A lamp drum in a disinfection robot weighs about 3 kg and turns over on an upright axis, driven with up to 2 N m; this part closes each of its ends and joins everything there. Measured from the pivot's axis, with "back" as the side of the drum's ASA cover panel, it meets a steel pivot flange with an 11.9 mm spigot and two M4 threads 29 mm apart, two upright bars of 8 x 40 mm centred 68 mm to each side and 1 mm to the front, with M4 threads in their ends, the panel, whose inside is a 208 mm radius struck from 170 mm in front of the axis, a 6 mm switch pin 52 mm to one side or the other, and the ASA ramp of the lamp recess, whose lip begins 24 mm to the front. At the upper end the lamps' 4 mm lead comes in through the hollow pivot. Nothing may swing beyond a radius of 81 mm, and two drums in each of 200 robots need 800 a year.

The cover panel must be glued along this part's rim, so the plate is ASA like the panel, 10 mm thick to give the glue a broad land. It weighs about 90 g; aluminium would weigh 220 g.

The outline is 148 mm wide. Its back follows the panel's 208 mm radius, its front is straight, 24 mm from the axis, and its corners swing at 78 mm.

A reamed 12 mm hole centres the pivot's spigot, and goes right through to let the lead pass. The 2 N m reach the plate through two screws 29 mm apart, as 69 N each. The screws into the bars sit in 8 mm counterbores, 4 mm deep, so that their heads stay within the plate.

Holes of 6.1 mm on both sides let the same plate serve either drum and either end. Milling from plate makes the holes and the outer face in one set-up.

The part in OpenSCAD (millimetres):

```openscad
// End plate. z = 0 is its outer face.

$fn = 96;

WALL = 3;
BODY_R = 211;
BAY_PIVOT_R = 170;
PANEL_HALF = 74.5;
BOND = 0.1;  // play of a pin or tube that is glued in
REFLECTOR_T = 1;
END_T = 10;
END_CORNER = 24;
BAY_RIM_Y = -22;
BAR = [8, 40];
BAR_X = 68;
PIVOT_PCD = 29;
FLAG_X = 52;
FLAG_D = 6;
CLEAR_M4 = 4.5;  // ISO 273 medium
eps = 0.01;

// Points and their mirror images across x = 0.
function both(points) = [for (p = points, s = [1, -1]) [s * p.x, p.y]];

PIVOT_SCREWS = both([[PIVOT_PCD / 2, 0]]);
BAR_AT = both([[BAR_X, BAY_RIM_Y + REFLECTOR_T + BAR[1] / 2]]);

module window(half, y0, y1) {
    translate([-half, y0]) square([2 * half, y1 - y0]);
}

// Holes from the height z into the material below it.
module holes(points, d, depth, z) {
    for (p = points)
        translate([p.x, p.y, z - depth - eps]) cylinder(d = d, h = depth + eps);
}

// A flat plate on z = 0; drilled lists [diameter, points].
module pierced(t, drilled) {
    linear_extrude(t)
        difference() {
            children();
            for (row = drilled, p = row[1])
                translate(p) circle(d = row[0]);
        }
}

module end_plate_outline() {
    intersection() {
        translate([0, -BAY_PIVOT_R]) circle(BODY_R - WALL, $fn = 720);
        window(PANEL_HALF - 0.5, -END_CORNER, 60);
    }
}

difference() {
    pierced(END_T, [
        [12, [[0, 0]]],
        [CLEAR_M4, concat(PIVOT_SCREWS, BAR_AT)],
        [FLAG_D + BOND, both([[FLAG_X, 0]])],
    ])
        end_plate_outline();
    holes(BAR_AT, 8, 4, 4);
}
```
